A robot's leg is a tube that hangs from a joint, and this part connects the two. Measure from the joint hub's end face, on which the tube's end stands.

- Hub side: a 10 mm bore, free for 15 mm. An M4 set screw comes in from one side, 6 mm from the face. The leg must always go back at the same angle.
- Tube side: aluminium, 12 mm outside and 10 mm inside, with a 2.1 mm cross hole 12 mm from the face for a pin 2 mm thick and 12 mm long. The hole lies in line with the set screw.
- The force along the leg is up to 120 N, pull or push.
- The joint to the hub must come apart for service; the one to the tube need not.
- Dry indoor air. Five pieces a year.

One solid turned bar does both jobs. Its hub end is 9.97 mm across and 13 mm long, a sliding fit that stays within the free 15 mm. A flat-bottomed seat, 4.05 mm across, takes the set screw's point, so the screw holds the leg and repeats its angle.

The tube end is 9.8 mm across and 25 mm long. That leaves 0.1 mm all round for adhesive, and at 120 N the bond carries only 120 / (π x 9.8 x 25) = 0.16 MPa.

The cross pin is pressed into a 1.98 mm reamed hole. It places the plug in the tube, and could hold the leg alone: 120 / (2 x π x 1²) = 19 MPa in shear.

With stresses this low 6061 is enough, it's light, and it expands with the aluminium tube.

The part in CadQuery (millimetres):

```python
"""Leg plug. The hub, here called the yoke, has its end face at z = 27 (YOKE_L), and the tube is toward +Z; z = 0 is the joint's centre."""

import cadquery as cq

LEAD_IN = 0.3
DOWEL_TIGHT = 0.02
YOKE_L = 27
YOKE_BORE = 10
YOKE_SCREW = 21
SPIGOT_L, SPIGOT_PLAY, KEY_SEAT, KEY_FLOOR = 13, 0.03, 4.05, 3  # the yoke's set screw stands in a seat in the spigot
TUBE_D = 12
PLUG_D = 9.8
PLUG_L = 25
LEG_PIN = 2
LEG_PIN_AT = 12


def spigot_corners():
    """A spigot for a yoke's 10 H7 bore, from its tip to the hub's end."""
    r, tip, c = (YOKE_BORE - SPIGOT_PLAY) / 2, YOKE_L - SPIGOT_L, LEAD_IN
    return [(0, tip), (r - c, tip), (r, tip + c), (r, YOKE_L)]


r, end, c = PLUG_D / 2, YOKE_L + PLUG_L, LEAD_IN
part = (
    cq.Workplane("XZ")
    .polyline(spigot_corners() + [(r, YOKE_L), (r, end - c), (r - c, end), (0, end)])
    .close()
    .revolve(360, (0, 0, 0), (0, 1, 0))
)

leg_pin = (
    cq.Workplane("XZ", origin=(0, 0, YOKE_L + LEG_PIN_AT))
    .circle((LEG_PIN - DOWEL_TIGHT) / 2)
    .extrude(TUBE_D / 2, both=True)
)
key_seat = (
    cq.Workplane("XZ", origin=(0, YOKE_BORE / 2, YOKE_SCREW))
    .circle(KEY_SEAT / 2)
    .extrude(YOKE_BORE / 2 - KEY_FLOOR)
)

result = part.cut(leg_pin).cut(key_seat)
```
